- Closes the open end of a robot joint's barrel over its drive electronics, and comes off for service.
- Datum: the point where the barrel's axis meets the plane of its rim; z points out of the barrel.
- The rim plane slants by 15°, highest toward the joint's side port. The barrel is 101.5 mm outside with a 3.5 mm wall, and is reduced to 100.7 mm for 5.5 mm below the rim.
- A 2 mm foam gasket lies on the rim and seals when pressed to about 1.3 mm.
- Four posts with M3 threads end at z = 17.5, on an 89 mm circle, at 45° to the port.
- Wiring inside reaches about z = 21.5.
- Splashed milk and steam, IP54; wiped daily. No load but knocks.
- 800 a year.

At 800 a year a mould pays, and PC-ABS takes knocks and paint. The wall is 2 mm. The crown's inside lies at z = 22.5, about 1 mm clear of the wiring; a crown 1.5 mm lower would press 0.5 mm into it. The height of the crown sets the depth of the screw pockets: at 3.5 mm, their floors would stand 1.5 mm off the posts.

Everything draws along the barrel's axis. The mould parts on the slanted rim, the sides have 0.75° of draft, and the raised bead is widest at the rim itself. The four screw pockets are 5 mm deep and run out through the side wall, so they need no slides and don't hold water. Their floors rest on the posts, which stops the screws from crushing the gasket: an inner ledge then stands 1.3 mm off the rim and squeezes the foam by 35 %.

Outside the gasket a lip reaches 2 mm down over the reduced part of the barrel and sheds splashes. Two sloping facets shape the crown.

The model, in CadQuery:

```python
"""Large cap. The origin lies on the barrel's axis, 45 mm below the datum in the rim's plane; +x points to the side port."""

import math
import cadquery as cq

CLEARANCE = {2.5: 2.9, 3: 3.4, 4: 4.5, 5: 5.5, 6: 6.6, 8: 9}
STYLE_STEP = 0.75
SLANT = 15
CAP_WALL, CAP_DRAFT, CAP_EDGE = 2, 0.75, 3
BEAD = [(-2, 1.9), (1.6, 1.7), (2.8, 1), (3.6, -0.8)]  # (height over the seam, stand-out)
FACET_AT, FACET_SLOPE = 0.73, 27
POCKET_R, POCKET_DEPTH, POCKET_INSET = 3.8, 5, 6.25
GASKET_GAP = 1.3

top = 69.5
rim = 45  # the cap seam, on the axis
posts = (45, 135, 225, 315)
r = 100 / 2 + STYLE_STEP
post_r = r - POCKET_INSET


def sin(angle):
    return math.sin(math.radians(angle))


def cos(angle):
    return math.cos(math.radians(angle))


def tan(angle):
    return math.tan(math.radians(angle))


def rim_plane(rise=0):
    return cq.Plane(origin=(0, 0, rim + rise), xDir=(cos(SLANT), 0, sin(SLANT)), normal=(-sin(SLANT), 0, cos(SLANT)))


def cap_body(wall=0):
    """The cap as a solid from its rim up; with wall, the room inside it, whose corners are rounded by half the wall."""
    low, high = rim - r * tan(SLANT) - 6, top - wall
    low_r = r + 0.25 - wall
    high_r = low_r - (high - low) * tan(CAP_DRAFT)
    body = (
        cq.Workplane("XZ")
        .polyline([(0, low), (low_r, low), (high_r, high), (0, high)])
        .close()
        .revolve(360, (0, 0, 0), (0, 1, 0))
    )
    if not wall:
        body = body.faces(">Z").edges().fillet(CAP_EDGE)

    facet = (
        cq.Workplane("XY")
        .box(3 * r, r, 20, centered=(True, True, False))
        .translate((0, 0, -wall))
        .rotate((0, 0, 0), (1, 0, 0), -FACET_SLOPE)
        .translate((0, FACET_AT * r, top))
    )
    for turn in (0, 180):
        body = body.cut(facet.rotate((0, 0, 0), (0, 0, 1), turn))
    if wall:
        body = body.edges().filter(lambda e: e.BoundingBox().zmin > rim).fillet(wall / 2)

    # screw pockets, open to the side and widening upwards
    height = POCKET_DEPTH + 3
    floor_d = 2 * (POCKET_R + 0.8 * wall)
    mouth_d = floor_d + 2 * height * tan(3)
    pocket = (
        cq.Workplane("XY", origin=(post_r + 5, 0, top - POCKET_DEPTH - wall))
        .slot2D(10 + floor_d, floor_d)
        .workplane(offset=height)
        .slot2D(10 + mouth_d, mouth_d)
        .loft(ruled=True)
    )
    for angle in posts:
        body = body.cut(pocket.rotate((0, 0, 0), (0, 0, 1), angle))

    # slanted rim
    below = cq.Workplane(rim_plane(BEAD[0][0] - bool(wall))).rect(4 * r, 4 * r).extrude(-2 * r)
    rows = [(BEAD[0][0] - 1, 0.55), (GASKET_GAP / cos(SLANT), 0.4)] if wall else BEAD
    ellipses = [
        cq.Workplane(rim_plane(rise)).ellipse((r + out) / cos(SLANT), r + out).val()
        for rise, out in rows
    ]
    bead = cq.Workplane(obj=cq.Solid.makeLoft(ellipses, True))
    return body.cut(below).union(bead)


screw_holes = (
    cq.Workplane("XY", origin=(0, 0, top - POCKET_DEPTH))
    .polarArray(post_r, posts[0], 360, len(posts))
    .circle(CLEARANCE[3] / 2)
    .extrude(-(CAP_WALL + 0.1))
)

result = cap_body().cut(cap_body(CAP_WALL)).cut(screw_holes)
```
